A scanning head of about 0.1 kg tilts between two uprights. On its left side it needs a hollow pivot, because the head's cables leave through the axis.

From the head's side face inward there is a printed round seat, 12 mm in diameter and 9 mm deep, where the pivot is bonded. Six narrow lands in it centre the pivot and are crushed where the print is tight; the flutes between them, about 0.2 mm deep, hold the glue. Outward from the same face sits a 6801 ball bearing: bore 12, width 5. The pivot must slide into it by hand, so that nobody presses through the balls, and must not stand out beyond it. A nylon cable lining, 10 mm outside and 14 mm long, is bonded inside.

The head swings through 263 degrees. Allow for the mast's whole 50 N knock landing on this one pivot, at the middle of the bearing. Dry, indoors. Fifty a year.

Bearing and lining leave less than 1 mm for the wall, so this is a metal tube, turned from aluminium 6061-T6 bar.

The outside is 11.98 mm along the whole length, turned to +0/−0.02 mm, because the bearing's own bore may be 0.008 mm under 12. That slides into the bearing by hand and also enters the bonded seat, so one diameter serves both. The length is 9 + 5 = 14 mm, which ends flush with the bearing's outer face.

The bore is 10.1 mm, which leaves a thin film of glue round the 10 mm lining. The wall is then 0.94 mm. With 50 N at the middle of the bearing, 2.5 mm from the head, the tube bends with 125 N mm. Its section is about 83 mm³, so the stress is 1.5 MPa.

Both outer edges have 0.4 mm chamfers, to lead into the seat and into the bearing.

CAD program (FreeCAD, mm):

```python
"""Trunnion, standing on its inner end at z = 0. The head's side face is at z = 9, and +z points outward through the bearing."""

import FreeCAD as App
import Part
from FreeCAD import Vector

SHAFT_UNDER = 0.02  # on the diameter: the trunnion slides into its bearing by hand, so that no force passes through the balls
GLUE = 0.2  # on the diameter, for epoxy in a printed bore; this turned bore takes half of it
B6801 = (12, 21, 5)
SOCKET_L = 9
BUSH_D = 10
TRUNNION_BORE, TRUNNION_EDGE = BUSH_D + GLUE / 2, 0.4
TRUNNION_D, TRUNNION_L = B6801[0] - SHAFT_UNDER, SOCKET_L + B6801[2]

tube = Part.makeCylinder(TRUNNION_D / 2, TRUNNION_L)
tube = tube.makeChamfer(TRUNNION_EDGE, [e for e in tube.Edges if isinstance(e.Curve, Part.Circle)])
tube = tube.cut(Part.makeCylinder(TRUNNION_BORE / 2, TRUNNION_L + 2, Vector(0, 0, -1)))

result = tube
Part.show(result)
```
